A mitre saw shows its two angles on engraved scales. The same part is to read both.

- Each place has a flat seat with one M4 thread. The thread's centre is 17.4 mm above the face of the mitre scale and 16.6 mm above that of the bevel scale. The bevel seat is square to its scale's marks; the mitre seat is the upright flank of the table's arm, and the marks there run within 14° of it.
- Mitre marks are 1° apart, which is 2.5 mm at the reading point. Bevel marks are 5° apart, 3.9 mm.
- It must not touch either scale as the joint turns, yet be close enough to read without parallax.
- The fitter sets zero after the saw has been squared, and it must then stay put.
- No load but a brush of the hand or a board; dust and damp.
- Two per saw, 40,000 a year.

One small flat shape serves both scales, so it is stamped from 0.91 mm DC01 sheet, tumbled and zinc plated.

The length comes from the nearer scale. The rounded tip ends 15.9 mm from the screw, which leaves 0.7 mm over the bevel scale and 1.5 mm over the mitre scale. The body is 9 mm wide round the screw and tapers to a tip of 0.8 mm radius. That is narrow against marks 2.5 mm apart, but not a sharp point that would catch a hand.

There is a single 4.4 mm hole. With the M4 screw slack, the pointer swings about it, and 1° of swing moves the tip 0.28 mm. On the bevel scale that is straight across the marks, about 0.36°. That is the zero adjustment there; tightening the screw holds it, with no slot or second screw.

On the mitre scale the zero can't be set this way. The tip swings almost along the marks: 1° moves it only 0.28 × sin 14° = 0.07 mm across them, under 0.03°, and 10° of swing gains a quarter of a degree while the tip slides 2.8 mm along the marks. So the mitre pointer sits on M4 shim washers, 8 mm across, 1 mm in all as a rule and from 0 to 2 mm as the fitter finds. That gives 1 mm either way, or 0.4°, in steps of 0.2 mm, or 0.08°. The tip stays 1.5 mm over the scale, and with 2 mm of shims an M4 × 8 screw still has 5 mm in the thread. The base's designer is asked to have the mitre scale glued with its zero under the tip at 1 mm, which is 14.2° from the base's centre line, on the pointer's side.

The part in CadQuery (millimetres):

```python
"""Pointer. On the mitre scale it sits on 0 to 2 mm of shim washers, which set the zero."""

import cadquery as cq

POINTER_L = 16
POINTER, POINTER_T = [(-4.5, 4.5), (4.5, 4.5), (4.5, -6), (0, -POINTER_L - 1.2), (-4.5, -6)], 0.91

pointer = (
    cq.Workplane("XY")
    .polyline(POINTER)
    .close()
    .extrude(POINTER_T)
    # side corners, then the round end, then the tip
    .edges("|Z and (not >Y) and (not <Y)").fillet(2)
    .edges("|Z and >Y").fillet(4)
    .edges("|Z and <Y").fillet(0.8)
    .faces(">Z").workplane(origin=(0, 0, 0)).hole(2 * 2.2)
)

result = pointer
```
